Padding is needed between a wearer's thigh and a metal cuff, 40 a year. The cuff is a band 54 high. From its middle, it runs flat for 15 each way, bends 75 degrees at an inner radius of 83, and ends after 11 more. Two screw heads, 7.6 across and 2.2 high, stand on its inner face 6.5 either side of the middle. Beyond the cuff's ends a 50 mm strap draws on round the thigh. The powered knee pushes the cuff fore and aft against the leg with about 150 N at its peak. It is worn over trousers, with sweat and dust.

The push lands on the cuff's flank, about 72 x 54 mm: 150 / 3,900 = 0.04 MPa. That is a pressure for a firm foam pad, and the metal's edges are what would hurt.

So the liner is 80 high, 13 beyond the cuff at top and bottom, and it runs on past the cuff's ends for another 75 degrees each way, under the strap. Laid flat it is about 464 long.

It is cut flat from 5 mm sheet of firm closed-cell foam, such as EVA, with corners of 8, and glued into the cuff, which gives it its curve. Soft open-cell foam would go nearly flat at 0.04 MPa, and soak up sweat. No forming tool is needed. Two 9 mm holes clear the screw heads, which then lie 2.8 mm below the foam's surface. The foam will wear before the metal does, and can be peeled off and replaced.

The part in FreeCAD (millimetres):

```python
"""Thigh liner."""

import FreeCAD as App
import Part
from FreeCAD import Vector

SEAT_SCREWS = 6.5
LINER_T, LINER_H = 5, 80
SHELL_T = 3
CUFF_FLAT, CUFF_WRAP, CUFF_RUN = 15, 75, 12
THIGH_R = 86
HOLE_D = 9
CORNER = 8


def near(items, *points):
    """The edges of a part that lie nearest to each point."""
    return [min(items, key=lambda item: (item.CenterOfMass - point).Length) for point in points]


def walk(tail, thick, way):
    """The places of a band's underside, step by step along one tail."""
    place = App.Placement()
    for step in tail:
        if isinstance(step, tuple):
            angle, radius = step
            centre = Vector(0, radius + thick, 0)
            half, end = (place * App.Placement(Vector(), App.Rotation(Vector(0, 0, 1), way * angle * share), centre)
                         for share in (0.5, 1))
        else:
            half, end = None, place * App.Placement(Vector(way * step, 0, 0), App.Rotation())
        yield place, half, end
        place = end


def point(place, y, z=0):
    return place.multVec(Vector(0, y, z))


liner_r = THIGH_R - SHELL_T - LINER_T
tail = [CUFF_FLAT, (CUFF_WRAP, liner_r), CUFF_RUN, (CUFF_WRAP, liner_r - CUFF_RUN), 10]

edges, ends = [], []
for way in (1, -1):
    for start, half, end in walk(tail, LINER_T, way):
        for y in (0, LINER_T):
            if half:
                edges.append(Part.Arc(point(start, y), point(half, y), point(end, y)).toShape())
            else:
                edges.append(Part.LineSegment(point(start, y), point(end, y)).toShape())
    edges.append(Part.LineSegment(point(end, 0), point(end, LINER_T)).toShape())
    ends.append(end)

profile = Part.Face(Part.Wire(Part.sortEdges(edges)[0]))
profile.translate(Vector(0, 0, -LINER_H / 2))
part = profile.extrude(Vector(0, 0, LINER_H)).removeSplitter()

corners = [point(end, LINER_T / 2, way * LINER_H / 2) for end in ends for way in (1, -1)]
part = part.makeFillet(CORNER, near(part.Edges, *corners))

for way in (1, -1):
    part = part.cut(Part.makeCylinder(HOLE_D / 2, LINER_T + 1, Vector(way * SEAT_SCREWS, -0.5, 0), Vector(0, 1, 0)))

result = part
Part.show(result)
```
